This piece warns the user that the lock under a camera unit is open. It rides on a 2 mm steel arm that swings 4.2° either way about an upright axis 39 mm behind the arm's outer face. Origin: on that face at the button's screw, 1 mm above the face's middle; x across, y up, z outward.

The user looks through a round-ended slot, 27 × 20 mm, in a wall whose inside is at z = 10. Your piece must fill the view at both ends of the swing.

It carries a 19.4 mm button, centred, with its back at z = 7.4, a 15.6 mm lip 0.6 mm deep, and a 4.4 mm screw post reaching z = 0.2. A cover plate, curved at 46.4 mm about the axis, hides your piece right of the button; its two 2 mm pegs sit at x = 15, y = ±8. The arm has 2.6 mm holes at x = ±6.

Keep above y = −14 and clear of 6 mm posts at x = ±28, z = 3. Sideways push: 40 N at most. 3,000 a year.

A shell curved at 46.4 mm about the swing axis keeps its distance to that axis as it moves, and gives the cover plate its seat. The slot reaches 13.5 mm each way and the swing adds 3.4 mm, so 40 mm of width leaves about 3 mm to spare at each end. A height of 25 mm laps the slot by 2.5 mm above and below.

A round stem of 18.4 mm joins the shell to the arm under the button. Solid, it would sink and cool slowly, so it is hollowed to 15.4 mm; that leaves walls near the shell's 1.6 mm and a well for the button's lip. Its 1.5 mm floor has a 5.8 mm hole for the screw post.

Two 2.3 mm pegs enter the arm. At 40 N they see about 5 MPa in shear. Two 2.1 mm holes take the cover's pegs.

ABS moulded in red keeps its colour where grit rubs it; the cover moves with it and does not.

The part in FreeCAD (millimetres):

```python
"""Lock indicator. The red shutter that carries slider and button, and shows when the lock is open; z = 0 lies on the latch ring's arm."""

import math
import FreeCAD as App
import Part
from FreeCAD import Vector

CAST_DRAFT = 3
BUTTON_D = 19.4
SHUTTER_R, SHUTTER_T, SHUTTER_W, SHUTTER_H = 46.4, 1.6, 40, 25
LATCH_T = 2
ARM_R = 39
ARM_PEG_X = 6
ARM_PEG_D = 2.4
SLIDER_PEG_X, SLIDER_PEG_Y, SLIDER_PEG_D = 15, 8, 2


def drum(radius, centre_z):
    """A long cylinder along y, which gives a panel its curve."""
    return Part.makeCylinder(radius, 200, Vector(0, -100, centre_z), Vector(0, 1, 0))


def boss(d, low, high, draft=CAST_DRAFT / 2):
    """A round boss with draft, d across at its free end, which is at high."""
    root = d / 2 + abs(high - low) * math.tan(math.radians(draft))
    return Part.makeCone(root, d / 2, abs(high - low), Vector(0, 0, low), Vector(0, 0, high - low))


shutter = Part.makeBox(SHUTTER_W, SHUTTER_H, SHUTTER_R - ARM_R + 1, Vector(-SHUTTER_W / 2, -SHUTTER_H / 2, 0))
shutter = shutter.makeFillet(2, [e for e in shutter.Edges if e.BoundBox.ZLength > 1])
shutter = shutter.cut(drum(SHUTTER_R - SHUTTER_T, -ARM_R))
shutter = shutter.fuse(boss(BUTTON_D - 1, SHUTTER_R - ARM_R + 1, 0))
shutter = shutter.common(drum(SHUTTER_R, -ARM_R)).removeSplitter()
shutter = shutter.cut(boss(BUTTON_D - 4, SHUTTER_R - ARM_R + 1, 1.5))
shutter = shutter.cut(Part.makeCylinder(2.9, 2))
peg = boss(ARM_PEG_D - 0.1, 0, -LATCH_T + 0.2)
shutter = shutter.multiFuse([peg.translated(Vector(x, 0, 0)) for x in (-ARM_PEG_X, ARM_PEG_X)])
for y in (SLIDER_PEG_Y, -SLIDER_PEG_Y):
    shutter = shutter.cut(Part.makeCylinder(SLIDER_PEG_D / 2 + 0.05, 10, Vector(SLIDER_PEG_X, y, 0)))

result = shutter.removeSplitter()
Part.show(result)
```
